The balancing strut of an exoskeleton's support arm pushes with up to 4 kN. This is its upper, sliding half.

Datum: the axis of the 10 mm pin at its top. On that pin run two needle bearings, 14 outside and 12 long, side by side. They sit between two lugs 28.4 apart.

Below, an M16 nut, 20 long, carries the springs. Its lower end normally stands 41 mm under the pin, and it needs 15 mm of further downward adjustment. The rod then slides in a guide tube of 12 mm bore. With the strut at its shortest, the tube's mouth is 59.6 mm below the pin and the bore's floor 173.6 mm below. The strut extends 36 mm from there.

Off the machine, an M8 screw from below must hold the strut closed against 2.7 kN. Ten a year; indoors, lightly greased.

Everything but the pin's hole is round about one axis, so the rod is turned from C45 and zinc plated.

The eye is a 28 mm cylinder, 24 high, which leaves 0.2 mm to each lug. Where the 14 mm cross hole breaks out it is still 24.2 mm wide, just enough for both needle bearings.

Below it the M16 thread ends 58 mm under the pin. That gives the nut 17 mm of downward adjustment and stays 1.6 mm clear of the guide at full compression. The thread's relief, 13.2 mm, is the thinnest loaded section: 4 kN / 137 mm² = 29 MPa.

The guided part is 11.94 mm and ends at 172 mm, again 1.6 mm short of the floor. At full extension 76 mm of it remains in the bore, which keeps the strut straight. An M8 thread in its end takes the tie screw; the wall round it sees about 44 MPa.

The part in build123d (millimetres):

```python
"""Strut rod."""

from build123d import *

PITCH = {2.5: 0.45, 3: 0.5, 4: 0.7, 5: 0.8, 6: 1, 8: 1.25, 10: 1.5, 12: 1.75, 16: 2}
LEAD = 0.5  # lead-in chamfer
GRIP = 0.02  # comes off the reamed hole that the needle bearings are pressed into
BAR_PIN = 12
STRUT_PIN = 10
NEEDLES = {STRUT_PIN: (14, 12, 18), BAR_PIN: (16, 10, 22)}  # HK1012 and HK1210, wherever the springs' force turns on a pin: diameter, width, needles
STRUT_ROD = 172
EYE_D = 28
DOWN = (Align.CENTER, Align.CENTER, Align.MAX)
FLIP = Rot(180, 0, 0)
FACING = {"+x": Rot(0, 90, 0), "-x": Rot(0, -90, 0), "+y": Rot(-90, 0, 0), "-y": Rot(90, 0, 0), "+z": Rot(0, 0, 0), "-z": FLIP}


def outline(*corners, plane=Plane.XY):
    """A closed sketch through corners (x, y) or (x, y, radius)."""
    radii = [corner[2] if len(corner) > 2 else 0 for corner in corners]
    with BuildSketch(plane) as sketch:
        with BuildLine():
            if any(radii):
                FilletPolyline(*[corner[:2] for corner in corners], radius=radii, close=True)
            else:
                Polyline(*[corner[:2] for corner in corners], close=True)
        make_face()
    face = sketch.sketch.face()
    return face if face.normal_at().dot(plane.z_dir) > 0 else -face


def profile(*corners):
    """The half section of a round piece through corners (diameter, z) or (diameter, z, chamfer)."""
    points, out = [Vector(corner[0] / 2, corner[1]) for corner in corners], []
    for k, corner in enumerate(corners):
        here, neighbours = points[k], (points[k - 1], points[(k + 1) % len(points)])
        out += [here + (other - here).normalized() * corner[2] for other in neighbours] if len(corner) > 2 else [here]
    return outline(*[(point.X, point.Y) for point in out], plane=Plane.XZ)


def spots(facing, *points):
    """Places on a face that looks that way; a screw put there goes into the face."""
    return [Pos(*point) * FACING[facing] for point in points]


def moved(frame, places, out=0):
    """Places taken into another frame, and lifted off their face by out."""
    return [frame * place * Pos(0, 0, out) for place in places]


def holes(places, d, depth, out=0):
    with Locations(*moved(Pos(), places, out)):
        Cylinder(d / 2, depth, align=DOWN, mode=Mode.SUBTRACT)


def tapped(places, d, engaged, out=0):
    """Blind threads, with room for the tap beyond the screw's tip."""
    holes(places, d, engaged + 3.5 * PITCH[d], out)


with BuildPart() as rod:  # the pin's hole is the origin; M16 for the adjusting nut
    revolve(profile((0, -STRUT_ROD), (11.94, -STRUT_ROD, 1), (11.94, -58), (16, -58, 1), (16, -15), (13.2, -15), (13.2, -12), (EYE_D, -12, LEAD), (EYE_D, 12, 2), (0, 12)), Axis.Z)
    holes(spots("+y", (0, EYE_D / 2, 0)), NEEDLES[STRUT_PIN][0] - GRIP, EYE_D)
    tapped(spots("-z", (0, 0, -STRUT_ROD)), 8, 22)

result = rod.part
```
